The last axis of a welding robot turns its tool flange through a spur gear, driven by a pinion of module 0.6 with 12 teeth, 20° pressure angle and +0.35 profile shift, at a fixed centre distance of 37.2 mm. The gear bolts to the inner ring of a crossed roller bearing, 20 mm bore and 41.5 mm outside that ring, by six M4 screws on a 28 mm circle that go on into the flange; behind the bearing's face it has a greased chamber 70 mm across and 7 mm deep, with more depth for screw heads within 38 mm. It holds 3 N m and sees peaks of 12, and its play shows directly at the weld; 1,500 a year.

Centre distance and pinion leave one tooth count: 2 × 37.2 / 0.6 - 12 = 112. The pinion's shift has to be answered by -0.35 here. The tip circle is then 68 mm, which leaves 1 mm in the chamber.

At the peak the teeth carry 12 / 0.0336 = 357 N on a face 6 mm wide. That is about 230 MPa at the root, and about 1,430 MPa of pressure between the flanks at the pitch point. The pressure asks for hard flanks, so I take 16MnCr5, case hardened.

The centre distance cannot be adjusted, so accuracy must be in the gear. A 5 mm long spigot, 19.995 mm across, centres it in the bearing's bore. The flanks are ground after hardening, true to that spigot. The teeth are thinned by only 0.025 mm.

A hub of 38 mm stands 0.5 mm proud of the teeth. It touches only the inner ring, and keeps the toothed rim off the fixed outer one. The blank is turned and drilled before hobbing.

The model, in FreeCAD:

```python
"""J6 gear, of the robot's last axis, which is z here. The bearing's face lies at z = 55, and the flange toward +z."""

import math
import FreeCAD as App
import Part
from FreeCAD import Vector

GROUND_PLAY = 0.005  # off the ground spigots that centre the gears
GROUND_BACKLASH = 0.025  # off a tooth's thickness for this gear, whose flanks are ground
CLEAR = {3: 3.4, 4: 4.5, 5: 5.5, 6: 6.6, 8: 9, 10: 11, 12: 13.5, 16: 17.5}


def polar(r, angle, z=0):
    return Vector(r * math.cos(math.radians(angle)), r * math.sin(math.radians(angle)), z)


def circle_of(d, count, start=0, z=0):
    return [polar(d / 2, start + 360 * k / count, z) for k in range(count)]


WRIST_ROLLER = dict(bore=20, width=12, inner_pcd=28, count=6, inner_bolt=4)
J6_MODULE = 0.6
J6_WHEEL = 112
J6_SHIFT = 0.35
J6_TEETH_X = (48.5, 54.5)
J6_SEAT_X = 67
J6_HUB_D = 38


def gear(module, teeth, shift, backlash):
    """Involute spur teeth of 20 degrees, the first on +x."""
    pressure, pitch_r = math.radians(20), module * teeth / 2
    base, root, tip = pitch_r * math.cos(pressure), pitch_r + module * (shift - 1.25), pitch_r + module * (shift + 1)
    thick = module * (math.pi / 2 + 2 * shift * math.tan(pressure)) - backlash

    def half(r):
        roll = math.acos(base / r)
        return math.degrees(thick / (2 * pitch_r) + math.tan(pressure) - pressure - math.tan(roll) + roll)

    middle = (root + tip) / 2
    edges = []
    for k in range(teeth):
        a = 360 * k / teeth
        edges.append(Part.Arc(*[polar(r, a - half(r)) for r in (root, middle, tip)]).toShape())
        edges.append(Part.Arc(*[polar(tip, a + s * half(tip)) for s in (-1, 0, 1)]).toShape())
        edges.append(Part.Arc(*[polar(r, a + half(r)) for r in (tip, middle, root)]).toShape())
        edges.append(Part.LineSegment(polar(root, a + half(root)), polar(root, a + 360 / teeth - half(root))).toShape())
    return Part.Face(Part.Wire(edges))


face, spigot = J6_SEAT_X - WRIST_ROLLER["width"], WRIST_ROLLER["bore"] - GROUND_PLAY
bottom, top = J6_TEETH_X

profile = gear(J6_MODULE, J6_WHEEL, -J6_SHIFT, GROUND_BACKLASH)
wheel = profile.translated(Vector(0, 0, bottom)).extrude(Vector(0, 0, top - bottom))

wheel = wheel.multiFuse([
    Part.makeCylinder(J6_HUB_D / 2, face - top, Vector(0, 0, top)),
    Part.makeCylinder(spigot / 2, 4.5, Vector(0, 0, face)),
    Part.makeCone(spigot / 2, (spigot - 1) / 2, 0.5, Vector(0, 0, face + 4.5)),
]).removeSplitter()

INNER_BOLTS = circle_of(WRIST_ROLLER["inner_pcd"], WRIST_ROLLER["count"], z=bottom)
wheel = wheel.cut([Part.makeCylinder(CLEAR[WRIST_ROLLER["inner_bolt"]] / 2, face - bottom, p) for p in INNER_BOLTS])

result = wheel
Part.show(result)
```
